This piece closes the underside of a splash-proof servo, 200,000 times a year. Heights are from the face that the screw heads bear on, y from the middle toward the output.

- Case above: joint at 4.2 mm, outline 20.5 x 40.8 mm, which stands 0.15 mm proud of this cover's 20.2 x 40.5 mm all round, with a rebate 0.8 mm high, 1.03 mm in from the cover's outline, for location and a 0.6 mm sealing cord outside it.
- Four 1.7 mm screws on 14.6 x 34.9 mm; heads 4.5 mm across and 1.4 mm high, each with a 1.8 x 0.7 mm O-ring. The servo stands on these heads.
- Motor at y -10.2: 16 mm can ending at 2.6 mm, solder tags down to 0.8 mm at x ±5.5.
- Board: underside at 10.7 mm; must be kept up against ledges that start 7.6 mm each side of the middle, at y 0.4 and 13.8.
- Outdoors, -20 to 60 C.

The motor's tags decide the floor. They reach down to 0.8 mm, and a flat floor 1.2 mm thick would foul them. I let the middle of the base bulge 0.7 mm downward as a plinth and let the inside follow, so the floor drops to 0.5 mm and stays 1.2 mm thick. The plinth ends short of the screw heads, and these are 1.4 mm high, so the servo still stands on them.

It is a moulded tray in PA6-GF30. Its inner walls, 3.8 mm deep, and its screw holes would drag on the mould's core if they were straight. Both have 0.5 degrees of draft, widening toward the joint: the walls thicken by 0.03 mm at the floor, the sunk part of the floor narrows to match, and the holes open from 1.9 to 1.99 mm. A tongue 0.7 mm thick and 0.8 mm high fits the case's rebate and backs the sealing cord. Four posts rise to 10.5 mm under the ledges, leaving the board 0.2 mm of play without a screw. Two pads rise to 2.4 mm and end 0.2 mm behind the can, to catch the motor if its fixing lets go. The tags clear the floor by only 0.8 - 0.5 = 0.3 mm, so with a gap of 0.4 mm at the pads the motor would land on its tags 0.1 mm before it met them. With 0.2 mm the can lands first, with 0.1 mm left under the tags.

Each screw hole has a counterbore of 3.4 x 0.55 mm, which squeezes the 0.7 mm O-ring by 21%.

CAD program (build123d, mm):

```python
"""Bottom cover. Shallow tray with a plinth between the screw heads. Origin: middle of the face that the heads bear on."""

from build123d import *

CASE_W, CASE_L, CORNER_R = 20.2, 40.5, 1.0
LOW_SEAM = 4.2
BEVEL = 0.5
BASE_BEVEL = 0.3
PLINTH_H, PLINTH_W, PLINTH_L, PLINTH_SLOPE = 0.7, 19.2, 29.6, 20  # raised base between the screw heads
WALL, FLOOR = 1.1, 1.2
DRAFT = 0.5
DRAFT_TAN = 0.0087  # its tangent: what each side leans per millimetre of depth
SHORT_DRAFT = 1.0
OUTPUT_Y = 9.9
OUTPUT_CENTRES, MOTOR_CENTRES = 11.1, 9.0  # output and motor, each from the gear shaft between them
MIDDLE_Y = OUTPUT_Y - OUTPUT_CENTRES
MOTOR_Y = MIDDLE_Y - MOTOR_CENTRES  # the motor's axis
SCREW_X, SCREW_Y = 14.6, 34.9
SCREW_HOLE = 1.9
COLUMN_R = 1.9
REGISTER_PLAY = 0.03
TONGUE_H = 0.8
TONGUE_T = 0.7
TONGUE_INSET = WALL + REGISTER_PLAY
SCREW_GLAND_D = 3.4
SCREW_GLAND_H = 0.55
MOTOR_Z = 20.6
MOTOR_D = 16.0
MOTOR_L = 18.0
MOTOR_END_ROOM = 0.2  # less than the 0.3 under the motor's tags, so that the can lands first
BOARD_Z = 10.7
BOARD_PLAY = 0.2
LEDGE_X, LEDGE_YS, RIB = 7.6, (0.4, 13.8), 1.0
UP = (Align.CENTER, Align.CENTER, Align.MIN)


def level(z, origin=0.0):
    """The horizontal plane at height z, in a piece whose origin lies at height origin."""
    return Plane.XY.offset(z - origin)


def screw_places():
    return GridLocations(SCREW_X, SCREW_Y, 2, 2)


def rim(inset):
    """The cover's outline moved in by inset; its corners are concentric with the screws."""
    with BuildSketch() as outline:
        RectangleRounded(CASE_W - 2 * inset, CASE_L - 2 * inset, (CASE_W - SCREW_X) / 2 - inset)
    return outline.sketch


def corners(radius, reach=4.0):
    """Four patches that go round the screws at radius and run out through the corners."""
    with BuildSketch() as patches:
        with GridLocations(SCREW_X + reach, SCREW_Y + reach, 2, 2):
            RectangleRounded(reach + 2 * radius, reach + 2 * radius, radius)
    return patches.sketch


def room(inset, column_r=COLUMN_R):
    """The space between the walls and the four screw columns."""
    with BuildSketch() as space:
        Rectangle(CASE_W - 2 * inset, CASE_L - 2 * inset)
        add(corners(column_r), mode=Mode.SUBTRACT)
    return space.sketch


inner, sump = TONGUE_INSET + TONGUE_T, FLOOR - PLINTH_H
lean = (LOW_SEAM + TONGUE_H - FLOOR) * DRAFT_TAN  # of the tray's walls, from the joint to the floor
with BuildPart() as cover:
    with BuildSketch(level(LOW_SEAM)):
        RectangleRounded(CASE_W, CASE_L, CORNER_R)
    extrude(amount=-LOW_SEAM, taper=SHORT_DRAFT)
    chamfer(cover.edges().group_by(Axis.Z)[0], BASE_BEVEL)
    with BuildSketch():
        RectangleRounded(PLINTH_W, PLINTH_L, BEVEL)
    extrude(amount=-PLINTH_H, taper=PLINTH_SLOPE)

    # Tongue and tray; the floor follows the plinth
    extrude(level(LOW_SEAM) * rim(TONGUE_INSET), TONGUE_H)
    chamfer(cover.edges().group_by(Axis.Z)[-1], 0.15)
    loft([level(LOW_SEAM + TONGUE_H) * room(inner), level(FLOOR) * room(inner + lean, COLUMN_R + lean)], ruled=True, mode=Mode.SUBTRACT)
    with BuildSketch(level(FLOOR)):
        Rectangle(CASE_W - 2 * (inner + lean), PLINTH_L - 2 * FLOOR)
    extrude(amount=-PLINTH_H, taper=PLINTH_SLOPE, mode=Mode.SUBTRACT)

    # Posts that keep the board on its ledges, and two pads behind the motor
    with BuildSketch(level(sump)):
        with Locations(*[(0, y) for y in LEDGE_YS]), GridLocations(2 * LEDGE_X + 0.4, 0, 2, 1):
            Rectangle(1.6, RIB + 0.2)
    extrude(amount=BOARD_Z - BOARD_PLAY - sump, taper=DRAFT)
    with BuildSketch(level(sump) * Pos(0, MOTOR_Y)):
        with GridLocations(0, MOTOR_D - 2, 1, 2):
            Rectangle(RIB, 3)
    extrude(amount=MOTOR_Z - MOTOR_L - MOTOR_END_ROOM - sump, taper=SHORT_DRAFT)

    # Screw holes, widening toward the joint, and counterbored for the rings under the heads
    with screw_places():
        Cone(SCREW_HOLE / 2, SCREW_HOLE / 2 + (LOW_SEAM + TONGUE_H) * DRAFT_TAN, LOW_SEAM + TONGUE_H, align=UP, mode=Mode.SUBTRACT)
        Cylinder(SCREW_GLAND_D / 2, SCREW_GLAND_H, align=UP, mode=Mode.SUBTRACT)

result = cover.part
```
